This piece joins a drone's arm tube to its upright folding pivot and carries the arm's lock. 1,800 a year, outdoors.

Datum: tube axis crossing fold axis; u outward, v across, z up.
- Tube: 25 mm outside, 1 mm wall, from u = −12 outward, with a 3.2 mm hole below on the fold axis. It must come out for replacement, and leads run through it.
- Below: a 12 mm bush, its 20 mm flange at z = −14, its end at −17.
- Above: a 20 mm bore, from z = 14.3 to 22.3. A button over it sinks to z = 22.5.
- A lock bar, 30 × 5.94 × 3.5 mm, lies along v. Its underside moves from z = 17 down to 14.
- Two springs, 3.7 mm across, push the bar up at v = ±11.2 from z = 9.6.
- The bar's button has an 8 mm stem. An M3 screw through it holds it to the bar and ends level with the bar's underside.
- 5 mm hexagon spacers at (−14, ±15.5); the arm swings 60° past them, clockwise from above on half the arms and anticlockwise on the rest.
- A 4 mm tool hole below, at (13.5, −16).
- Loads at u = 283: 30 N up, 100 N sideways.

One piece has to grip a thin tube and turn in two bearings, so I mill it from aluminium 7075-T6 bar and anodise it.

The grip is a sleeve 32 mm long and 28 mm across flats, slit along one side. An ear puts its M3 pinch screw over the tool hole. The sleeve starts at u = −10, so the slit's edges bear 2 mm short of the tube's cut end. Its rear corners swing at 17.2 mm radius; the spacers begin at 18 mm. On an arm that folds clockwise, the ear stops 0.7 mm short of one.

An 11.95 mm trunnion runs in the bush. It is tapped M3 for a screw that enters the tube's hole, so the tube can neither turn nor slide. The journal above is 19.94 mm. Thrust gives 8.5 N m over bearings about 34 mm apart, or 250 N each.

Across the journal runs a 6 mm slot, held to 0.01 mm a face, since its clearance becomes play at the motor. Two 4 mm wells hold the springs, and an 8.2 mm bore guides the stem. The shoulders are stepped down for weight.

CAD program (FreeCAD, mm):

```python
"""Root block. A slit sleeve with a trunnion below and a slotted journal above. The lock bar slides in the slot, on two springs."""

import math

import FreeCAD as App
import Part
from FreeCAD import Vector

M3 = 3
PLATE_SPACER_L = 40
LEAD_IN = 0.3
PLATE_T = 2
TUBE_D = 25
BLOCK_TAIL, BLOCK_NOSE = -10, 22
BLOCK_AF, BEVEL = 28, 7.8
PAD_Z = BLOCK_AF / 2
STEP_U, STEP_V, STEP_Z, BLOCK_BLEND = 3, 10.3, 9.5, 3.2  # steps lighten the shoulders, before and behind the spring wells
EAR_V, EAR_T, EAR_REAR, EAR_CREST, EAR_NOSE_V = 19.5, 12, 10, 15, 15
PINCH_U, PINCH_V, PINCH_HOLE_D, PINCH_SEAT_D, SLIT_W = 13.5, 16, 3.4, 6, 1
TRUNNION_D, TRUNNION_END = 11.95, -19  # the lower one runs in a 12 mm bush
JOURNAL_D = 19.94  # the upper one runs in the 20 mm bore
SLOT_W, GUIDE_D, WELL_D, WELL_V = 6, 8.2, 4, 11.2
FLANGE_T = 1
LOCK_H = 3.5
LOCK_TRAVEL = 3
SPRING_L = 8
SPRING_SEAT = 0.6
RECESS_GAP = 0.2
DISC_T = 1.5
DECK_Z = -PAD_Z - FLANGE_T  # the underside of the bush's flange
TOP_Z = DECK_Z + PLATE_SPACER_L
LOCK_Z = PAD_Z + LOCK_TRAVEL
DISC_Z = TOP_Z + PLATE_T - DISC_T
JOURNAL_TOP = DISC_Z - LOCK_TRAVEL - RECESS_GAP
WELL_Z = LOCK_Z + SPRING_SEAT - SPRING_L

WELLS = [(0, -WELL_V), (0, WELL_V)]


def prism(points, direction):
    return Part.Face(Part.makePolygon(points + points[:1])).extrude(direction)


def ear_block():
    """The ear for the pinch screw, blended into the side of the sleeve."""
    z = -EAR_T / 2
    u, v = EAR_REAR - BLOCK_BLEND, -PAD_Z - BLOCK_BLEND
    start, end = Vector(u, -PAD_Z, z), Vector(EAR_REAR, v, z)
    reach = BLOCK_BLEND * math.sqrt(0.5)
    blend = Part.Arc(start, Vector(u + reach, v + reach, z), end).toShape()
    outline = Part.makePolygon([
        end,
        Vector(EAR_REAR, -EAR_V, z),
        Vector(EAR_CREST, -EAR_V, z),
        Vector(BLOCK_NOSE, -EAR_NOSE_V, z),
        Vector(BLOCK_NOSE, 0, z),
        Vector(u, 0, z),
        start,
    ])
    return Part.Face(Part.Wire([blend] + outline.Edges)).extrude(Vector(0, 0, EAR_T))


section = [
    (-PAD_Z, PAD_Z),
    (-PAD_Z, BEVEL - PAD_Z),
    (BEVEL - PAD_Z, -PAD_Z),
    (PAD_Z - BEVEL, -PAD_Z),
    (PAD_Z, BEVEL - PAD_Z),
    (PAD_Z, PAD_Z),
]
block = prism([Vector(BLOCK_TAIL, v, z) for v, z in section], Vector(BLOCK_NOSE - BLOCK_TAIL, 0, 0))
block = block.fuse(ear_block()).removeSplitter()

for u in (STEP_U, -STEP_U - BLOCK_AF):
    for v in (STEP_V, -STEP_V - BLOCK_AF):
        step = Part.makeBox(BLOCK_AF, BLOCK_AF, PAD_Z - STEP_Z, Vector(u, v, STEP_Z))
        step = step.makeFillet(BLOCK_BLEND, [e for e in step.Edges if e.BoundBox.ZLength > 1])
        block = block.cut(step)

trunnion = Part.makeCylinder(TRUNNION_D / 2, -TRUNNION_END, Vector(0, 0, TRUNNION_END))
trunnion = trunnion.makeChamfer(LEAD_IN, [e for e in trunnion.Edges if e.BoundBox.ZMax < TRUNNION_END + LEAD_IN])
journal = Part.makeCylinder(JOURNAL_D / 2, JOURNAL_TOP)
journal = journal.makeChamfer(LEAD_IN, [e for e in journal.Edges if e.BoundBox.ZMin > JOURNAL_TOP - LEAD_IN])
block = block.fuse(trunnion).fuse(journal).removeSplitter()

# The lock: a slot for the bar, a guide for the button's stem, two spring wells, and between them room for the tip of the button's screw
wall = [(SLOT_W / 2, PAD_Z), (SLOT_W / 2, JOURNAL_TOP - LEAD_IN), (SLOT_W / 2 + LEAD_IN, JOURNAL_TOP)]
slot = wall + [(-u, z) for u, z in reversed(wall)]
block = block.cut(prism([Vector(u, -PAD_Z, z) for u, z in slot], Vector(0, 2 * PAD_Z, 0)))
guide_z = LOCK_H + PAD_Z - LEAD_IN
block = block.cut(Part.makeCylinder(GUIDE_D / 2, JOURNAL_TOP - guide_z, Vector(0, 0, guide_z)))
block = block.cut(Part.makeCone(GUIDE_D / 2, GUIDE_D / 2 + LEAD_IN, LEAD_IN, Vector(0, 0, JOURNAL_TOP - LEAD_IN)))
for u, v in (*WELLS, (0, 0)):
    block = block.cut(Part.makeCylinder(WELL_D / 2, SPRING_L, Vector(u, v, WELL_Z)))

# The tube's seat
along = Vector(1, 0, 0)
block = block.cut(Part.makeCylinder(TUBE_D / 2, 2 * BLOCK_NOSE, Vector(-BLOCK_NOSE, 0, 0), along))
block = block.cut(Part.makeCone(TUBE_D / 2, TUBE_D / 2 + LEAD_IN, LEAD_IN, Vector(BLOCK_NOSE - LEAD_IN, 0, 0), along))
block = block.cut(Part.makeBox(2 * BLOCK_NOSE, EAR_V, SLIT_W, Vector(-BLOCK_NOSE, -EAR_V, -SLIT_W / 2)))
block = block.cut(Part.makeCylinder(M3 / 2, -TRUNNION_END, Vector(0, 0, TRUNNION_END)))
block = block.cut(Part.makeCylinder(M3 / 2, 2 * EAR_T, Vector(PINCH_U, -PINCH_V, -EAR_T)))
block = block.cut(Part.makeCylinder(PINCH_HOLE_D / 2, EAR_T, Vector(PINCH_U, -PINCH_V, -EAR_T)))
block = block.cut(Part.makeCylinder(PINCH_SEAT_D / 2, BEVEL, Vector(PINCH_U, -PINCH_V, -EAR_T / 2 - BEVEL)))

result = block.removeSplitter()
Part.show(result)
```
